The last gear of a slow turntable drive sits on a vertical hollow spindle, directly under a tapered roller bearing. The nut that sets the bearing presses through this part.

Distances run down from the lower face of the bearing's inner ring, which is 76 mm across:

- Spindle: 59.98 mm, with an 8 x 5 x 18 mm key from 2 to 20 mm. The key's top lies 32 mm from the axis.
- The M60 x 2 thread starts at 19 mm; a tab washer and an 80 mm nut press from below.
- Pinion: case-hardened, 20 teeth, module 2, 20°, centres 95 mm, teeth from 2 to 22 mm.
- The bearing's cage is 2.5 mm above the datum. Fixed posts begin 87 mm from the axis.

Torque is 45 N m, 60 at peak, at up to 8 rpm in both directions. Greased, in a box with open vent slots in its floor and rear. 400 a year.

Centres of 95 mm with a 20-tooth pinion of module 2 leave 75 teeth, 154 mm over the tips and 10 mm clear of the posts.

At peak the tooth force is 60 / 0.075 = 800 N. On a 16 mm face that bends the teeth at about 58 MPa, so C45 needs no hardening for strength; wear of the flanks is to be tested. The face lies from 4 to 20 mm, inside the pinion's. The teeth are thinned by 0.1 mm at the pitch circle for backlash.

The nut's force has to go through the middle. A 74 mm hub stands 4 mm above the web and touches only the inner ring. The total height of 20 mm covers the end of the thread by 1 mm, so the nut clamps before it runs out.

The blank is turned with a 60 mm bore, the keyway broached to 32.2 mm from the axis, and the teeth hobbed.

The model, in CadQuery:

```python
"""Main gear. z = 0 is its underside, on the tab washer. The hub's top, at z = 20, meets the bearing's inner ring: the datum
from which the distances run down. SHOULDER_Z, LOWER_CONE and GEAR_Z are heights above the bench."""

from math import acos, cos, degrees, radians, sin, tan
import cadquery as cq

BEARING_BORE = 60
BEARING_W = 23
SHOULDER_Z = (333, 341)
LOWER_CONE = SHOULDER_Z[0] - BEARING_W
KEY_W = 8
KEY_H = 5
KEY_DEPTH = 3
MODULE = 2
GEAR_TEETH = 75
BACKLASH = 0.1
GEAR_Z, GEAR_W, GEAR_HUB_D = 290, 16, 74


def polar(r, angle):
    return cq.Vector(r * cos(radians(angle)), r * sin(radians(angle)), 0)


def teeth(count):
    """Involute teeth of 20 degrees; the first lies on +x."""
    pitch_r = MODULE * count / 2
    base_r, tip_r, root_r = pitch_r * cos(radians(20)), pitch_r + MODULE, pitch_r - 1.25 * MODULE
    involute = lambda r: degrees(tan(acos(base_r / r)) - acos(base_r / r))
    half = lambda r: 90 / count - degrees(BACKLASH / 2 / pitch_r) + involute(pitch_r) - involute(max(r, base_r))
    foot_r = root_r + 0.35 * MODULE
    low_r = max(base_r, foot_r + 0.1)
    radii = [low_r + (tip_r - low_r) * (k / 4) ** 1.5 for k in range(5)]
    root = half(foot_r) + degrees(0.25 * MODULE / root_r)
    edges = []
    for middle in (k * 360 / count for k in range(count)):
        right, left = ([polar(r, middle + way * half(r)) for r in radii] for way in (-1, 1))
        right_foot, left_foot = (polar(foot_r, middle + way * half(foot_r)) for way in (-1, 1))
        edges += [
            cq.Edge.makeLine(polar(root_r, middle - root), right_foot),
            cq.Edge.makeLine(right_foot, right[0]),
            cq.Edge.makeSpline(right),
            cq.Edge.makeThreePointArc(right[-1], polar(tip_r, middle), left[-1]),
            cq.Edge.makeSpline(left[::-1]),
            cq.Edge.makeLine(left[0], left_foot),
            cq.Edge.makeLine(left_foot, polar(root_r, middle + root)),
            cq.Edge.makeLine(polar(root_r, middle + root), polar(root_r, middle + 360 / count - root)),
        ]
    return cq.Wire.assembleEdges(edges)


GEAR_KEYWAY = BEARING_BORE / 2 - KEY_DEPTH + KEY_H + 0.2

top = LOWER_CONE - GEAR_Z

gear = (
    cq.Workplane("XY")
    .add(teeth(GEAR_TEETH))
    .toPending()
    .extrude(GEAR_W)
    .faces(">Z")
    .workplane(origin=(0, 0, 0))
    .circle(GEAR_HUB_D / 2)
    .extrude(top - GEAR_W)
    .faces(">Z")
    .edges()
    .chamfer(0.5)
    .faces(">Z")
    .workplane(origin=(0, 0, 0))
    .hole(BEARING_BORE)
    .faces("<Z or >Z")
    .edges(cq.selectors.RadiusNthSelector(0))
    .chamfer(0.5)
)

keyway = cq.Workplane("XY").box(GEAR_KEYWAY, KEY_W, 4 * GEAR_W, centered=(False, True, True))

result = gear.cut(keyway)
```
